- Job: turns a hand lever's pull into the down force of a press ram. 2,000 a year.
- Datum: the ram's middle plane; distances run along the shaft.
- Frame, lever side: 32 mm bore from the datum out to 39 mm.
- Frame, far side: the 32 mm bore goes on to 12 mm, then steps to 18 mm as far as 33 mm. The shaft goes in from the lever side.
- Collar on the far end: 18 mm bore, 12 mm long, its middle at 39.2 mm, held by an M6 screw.
- Rack: 19 mm wide, module 2, 20°, teeth 4.5 mm deep; its pitch line is 14 mm from the shaft's axis.
- Lever: 12 mm rod crossing the axis at 82 mm. Users slide it to change its reach, then lock it with a spanner.
- Load: 4.45 kN at the rack from at most 73 N m, with a fifth lost to friction.

Torque fixes the pinion: 73 x 0.8 / 4,450 gives a pitch radius of 13 mm, so 13 teeth of module 2. The rack line lies 14 mm away, which leaves 1 mm of profile shift; that also avoids undercut.

The shaft is one piece of 42CrMo4, turned with both journals in one chucking. The teeth are induction hardened and the journals ground.

- Teeth of 31.5 mm tip diameter go into the 32 mm bore ahead of the 31.95 mm journal. Their end seats on the step.
- They are 22 mm long, to cover the 19 mm rack.
- A 6 mm neck lets a gear shaper's cutter run out. At 22 mm diameter it sees only 35 MPa of torsion.
- The 30 mm hub has a 12.2 mm cross hole. An M6 thread on the axis lets a screw press on the rod.
- A flat 1 mm deep takes the collar's screw.

CAD program (FreeCAD, mm):

```python
"""Pinion shaft. Along z: far journal, teeth, neck, near journal and hub."""

import FreeCAD as App
import Part
from FreeCAD import Vector
from math import acos, cos, pi, radians, sin, sqrt, tan

BOSS_Y = 39
FAR_BOSS_Y = 33
MODULE, TEETH, SHIFT, BACKLASH, PRESSURE = 2, 13, 0.5, 0.2, 20
PITCH, PITCH_R, TOOTH_H = pi * MODULE, MODULE * TEETH / 2, 2.25 * MODULE
BASE_R, ROOT_R, ROOT_FILLET = PITCH_R * cos(radians(PRESSURE)), PITCH_R + (SHIFT + 1) * MODULE - TOOTH_H, 0.3 * MODULE
BORE_D = 32
FAR_BORE_D = 18
JOURNAL_PLAY = 0.05
HUB_D, HUB_START, HUB_END, HUB_CHAMFER, LEVER_AT = 30, BOSS_Y, 98, 1.5, 82
SHAFT_END, SHOULDER, TEETH_END, NECK_END = -46, -12, 10, 16  # the neck lets a gear shaper's cutter run out
TIP_D, NECK_D, NECK_R, FLAT_W, FLAT_DEPTH = 31.5, 22, 1, 8, 1
RELIEF_D, RELIEF_W, RELIEF_R = 16.8, 2, 0.5  # for the grinding wheel
JOURNAL_D, FAR_JOURNAL_D = BORE_D - JOURNAL_PLAY, FAR_BORE_D - JOURNAL_PLAY
COLLAR_L = 12
END_FLOAT = 0.2
COLLAR_Y = FAR_BOSS_Y + END_FLOAT + COLLAR_L / 2
LEVER_HOLE_D = 12.2
M6 = 6
EDGE = 0.5


def half_gap(r):
    """Half the angle of a gap between the pinion's teeth at radius r, in radians."""
    involute = lambda at: sqrt((at / BASE_R) ** 2 - 1) - acos(BASE_R / at)
    width = PITCH / 2 - 2 * SHIFT * MODULE * tan(radians(PRESSURE)) + BACKLASH
    return width / 2 / PITCH_R + involute(r) - involute(PITCH_R)


def spline(points):
    curve = Part.BSplineCurve()
    curve.interpolate(points)
    return curve.toShape()


def tooth_gap():
    """One involute gap of the pinion, about +x."""
    radii = [BASE_R + (BORE_D / 2 + 1 - BASE_R) * (k / 6) ** 2 for k in range(7)]
    flank = [Vector(r * cos(half_gap(r)), r * sin(half_gap(r)), SHOULDER) for r in radii]
    mirrored = [Vector(p.x, -p.y, p.z) for p in flank]
    foot_x, foot_y = (c * ROOT_R / BASE_R for c in (flank[0].x, flank[0].y))
    foot, mirrored_foot = Vector(foot_x, foot_y, SHOULDER), Vector(foot_x, -foot_y, SHOULDER)
    outline = Part.Wire([
        spline(flank[::-1]),
        Part.LineSegment(flank[0], foot).toShape(),
        Part.Arc(foot, Vector(ROOT_R, 0, SHOULDER), mirrored_foot).toShape(),
        Part.LineSegment(mirrored_foot, mirrored[0]).toShape(),
        spline(mirrored),
        Part.LineSegment(mirrored[-1], flank[-1]).toShape(),
    ])
    gap = Part.Face(outline).extrude(Vector(0, 0, TEETH_END - SHOULDER))
    root_edges = [e for e in gap.Edges if abs(e.CenterOfMass.x - foot_x) < 1e-4]
    return gap.makeFillet(ROOT_FILLET, root_edges)


def circles(shape, radius):
    return [e for e in shape.Edges if isinstance(e.Curve, Part.Circle) and abs(e.Curve.Radius - radius) < 1e-4]


small, large, neck, relief = FAR_JOURNAL_D / 2, JOURNAL_D / 2, NECK_D / 2, RELIEF_D / 2
profile = [
    (0, SHAFT_END), (small - 2 * EDGE, SHAFT_END), (small, SHAFT_END + 2 * EDGE),
    (small, SHOULDER - RELIEF_W), (relief, SHOULDER - RELIEF_W), (relief, SHOULDER),
    (TIP_D / 2 - EDGE, SHOULDER), (TIP_D / 2, SHOULDER + EDGE), (TIP_D / 2, TEETH_END),
    (neck, TEETH_END), (neck, NECK_END), (large - EDGE, NECK_END), (large, NECK_END + EDGE),
    (large, HUB_START - large + HUB_D / 2), (HUB_D / 2, HUB_START),
    (HUB_D / 2, HUB_END - HUB_CHAMFER), (HUB_D / 2 - HUB_CHAMFER, HUB_END), (0, HUB_END),
    (0, SHAFT_END),
]
pinion = Part.Face(Part.makePolygon([Vector(x, 0, z) for x, z in profile]))
pinion = pinion.revolve(Vector(0, 0, 0), Vector(0, 0, 1), 360)
pinion = pinion.makeFillet(RELIEF_R, circles(pinion, relief))
pinion = pinion.makeFillet(NECK_R, circles(pinion, neck))

gap = tooth_gap()
for k in range(TEETH):
    pinion = pinion.cut(gap.rotated(Vector(0, 0, 0), Vector(0, 0, 1), 360 / TEETH * k))

lever_hole = Part.makeCylinder(LEVER_HOLE_D / 2, 2 * BORE_D, Vector(-BORE_D, 0, LEVER_AT), Vector(1, 0, 0))
screw_hole = Part.makeCylinder(M6 / 2, HUB_END, Vector(0, 0, LEVER_AT))
flat = Part.makeBox(
    2 * FLAT_DEPTH, FAR_BORE_D, FLAT_W,
    Vector(small - FLAT_DEPTH, -FAR_BORE_D / 2, -COLLAR_Y - FLAT_W / 2),
)

result = pinion.cut(lever_hole).cut(screw_hole).cut(flat)
Part.show(result)
```
